Back cover for a gripper fingertip; it also clamps the pad's bracket in place. Datum: the finger's inner pin at mid height, x outward, y forward.

- Distal rod: 16 mm high, with its front at y 14.6 and its outer side at x 10.8, slanting outward by 30° behind y 10.4. Screws 2.5 × 8 enter it from above and below at (2, 10.8), and need at least 5 mm of thread.
- Bracket: 16.2 mm high, from y 14.6 to 35, sloping from x 9.8 at y 18 to x 3.4 at y 28.6. Beyond that it is a thin plate with its back at x −2.5. A ledge on top, from y 16.5 to 20, reaches z 9.3.
- A screw head, 4.8 across, stands 0.9 mm above that plate at y 30. The plate needs backing there. Round this screw the bracket's sloping part is cut away, 7.8 mm across and down to the plate.
- Pad: seam at x −4.6, ending at y 38.9, up to 25.6 high.
- The finger rod turns within 5.1 mm of the origin.

The pad takes 75 N outward. Dry, indoors; 400 a year.

Clamping comes first. Two cheeks stand 16.2 mm apart, the bracket's own height, so the two screws draw them onto it rather than onto the 16 mm rod. Each screw has 1.2 mm of cheek under its head, which leaves 6.7 mm of thread in the rod. The end of one cheek meets the bracket's ledge, and this stops the cover turning on the screws.

The rest is a hollow shell with walls of about 1.8 mm. Behind the nose a 7 mm boss comes down to the bracket's thin plate and backs it. The boss is bored to 5 mm to clear the screw head, and a 2 mm rib ties it to both flanks.

I print it in PLA, hollow side up, with supports under the sloping back. The holes in both cheeks are drilled in line. It starts at y 8.3, clear of the turning finger rod.

The model, in CadQuery:

```python
"""Distal shell."""

import math
import cadquery as cq

MID = 13.0
PLAY = 0.2  # between printed faces that pass each other
HEAD_ROOM = 5.2
CLOSE_HOLE = 2.6  # where the screw also locates the piece
ROD_H = 24.0
DISTAL_H = 16.0
DISTAL_BACK = 10.8
SEAM_X = -4.6  # between tip and shell
TIP_BACK, SHELL_RIM = SEAM_X - PLAY / 2, SEAM_X + PLAY / 2
SUPPORT_T = 2.2
SHELL_SCREW, SHELL_SCREW_Z = (2.0, 10.8), 9.3
CHEEK_Z, CHEEK_END = 8.1, 16.5
BOSS_Y, BOSS_D, BOSS_BORE, BOSS_DEPTH, RIB_T = 30.0, 7.0, 5.0, 4.0, 2.0
SHELL_ROWS = [(8.3, 9.6, 11.0, 2.0), (8.9, 11.2, 12.6, 3.4), (10.2, 12.4, 13.7, 4.4), (13, 12.9, 14.0, 5.0), (17, 12.7, 13.0, 5.2),
              (21, 12.3, 11.5, 5.2), (25, 11.7, 9.6, 4.8), (29, 10.9, 7.4, 4.3), (32, 10.2, 5.6, 4.1), (35, 9.0, 3.6, 3.9),
              (37.1, 7.2, 1.8, 3.5), (38.2, 5.5, 0.3, 2.9), (38.7, 3.9, -1.2, 2.1), (38.9, 2.0, -2.9, 1.0)]
HOLLOW_ROWS = [(CHEEK_END, 10.9, 11.3, 3.5), (18, 10.8, 10.8, 3.5), (21, 10.6, 9.7, 3.5), (25, 10.0, 7.8, 3.2), (29, 9.2, 5.5, 2.7),
               (32, 8.5, 3.7, 2.5), (34.5, 7.5, 2.0, 2.3), (36.4, 5.8, 0.3, 1.9), (37.3, 3.8, -1.8, 1.2)]
SHELL_TAPER = 3.0


def facing_down(z):
    """Holes from this plane go upward; x is kept and y is turned round."""
    return cq.Plane(origin=(0, 0, z), xDir=(1, 0, 0), normal=(0, 0, -1))


def evened(rows, count):
    """Rows at even steps, on curves that pass through the given ones and never overshoot them."""
    steps = [math.dist(a[:3], b[:3]) for a, b in zip(rows, rows[1:])]
    rates = [[(v - u) / h for u, v in zip(a, b)] for a, b, h in zip(rows, rows[1:], steps)]
    slopes = [rates[0], *([2 * p * q / (p + q) if p * q > 0 else 0 for p, q in zip(a, b)] for a, b in zip(rates, rates[1:])), rates[-1]]
    even = []
    for i in range(count):
        s, k = i * sum(steps) / (count - 1), 0
        while k < len(steps) - 1 and s > steps[k]:
            s, k = s - steps[k], k + 1
        t, h = s / steps[k], steps[k]
        even.append([(1 + 2 * t) * (1 - t) ** 2 * a + t * (1 - t) ** 2 * h * p + t * t * (3 - 2 * t) * b + t * t * (t - 1) * h * q
                     for a, b, p, q in zip(rows[k], rows[k + 1], slopes[k], slopes[k + 1])])
    return even


def sections(rows, base, taper, count):
    """D-shaped sections across y, with their flat side at x = base."""
    wires = []
    for y, half, x, radius in evened(rows, count):
        narrow = half - abs(x - base) * math.tan(math.radians(taper))
        corners = [(base, -half), (x, -narrow), (x, narrow), (base, half), (base, -half)]
        face = cq.Sketch().polygon(corners).vertices(">X").fillet(radius).reset().faces().val()
        wires.append(face.outerWire().moved(cq.Location(cq.Plane.XZ(origin=(0, y, 0)))))
    return wires


boss_top = TIP_BACK + SUPPORT_T
hollow = cq.Workplane(obj=cq.Solid.makeLoft(sections(HOLLOW_ROWS, SHELL_RIM - 1, SHELL_TAPER, 20)))
# the boss bears on the support behind the nose, round the head of the tip's front screw; a rib ties it to both flanks
boss = cq.Workplane("YZ", origin=(boss_top, BOSS_Y, 0)).circle(BOSS_D / 2).extrude(DISTAL_H)
rib = cq.Workplane("YZ", origin=(boss_top + 1, BOSS_Y, 0)).rect(RIB_T, ROD_H).extrude(DISTAL_H)
hollow = hollow.cut(boss).cut(rib)

# room for the distal rod between the cheeks
rod_room = (
    cq.Workplane("XY")
    .polyline([(SHELL_RIM - 1, 0), (2 * DISTAL_BACK, 0), (2 * DISTAL_BACK, SHELL_SCREW[1]), (DISTAL_BACK + 1.4, SHELL_SCREW[1]),
               (DISTAL_BACK + 0.3, CHEEK_END + 0.5), (SHELL_RIM - 1, CHEEK_END + 0.5)])
    .close()
    .extrude(CHEEK_Z, both=True)
)
boss_face = cq.Plane(origin=(boss_top, BOSS_Y, 0), xDir=(0, 1, 0), normal=(-1, 0, 0))

shell = (
    cq.Workplane(obj=cq.Solid.makeLoft(sections(SHELL_ROWS, SHELL_RIM, SHELL_TAPER, 26)))
    .cut(hollow)
    .cut(rod_room)
)
shell = (
    shell.copyWorkplane(cq.Workplane(boss_face))
    .pushPoints([(0, 0)])
    .cskHole(BOSS_BORE, BOSS_BORE + 2 * PLAY, 90, depth=BOSS_DEPTH)
)
for plane, spot in [(cq.Plane.XY(origin=(0, 0, MID)), SHELL_SCREW),
                    (facing_down(-MID), (SHELL_SCREW[0], -SHELL_SCREW[1]))]:
    shell = (
        shell.copyWorkplane(cq.Workplane(plane))
        .pushPoints([spot])
        .cboreHole(CLOSE_HOLE, HEAD_ROOM, MID - SHELL_SCREW_Z, depth=MID)
    )

result = shell
```
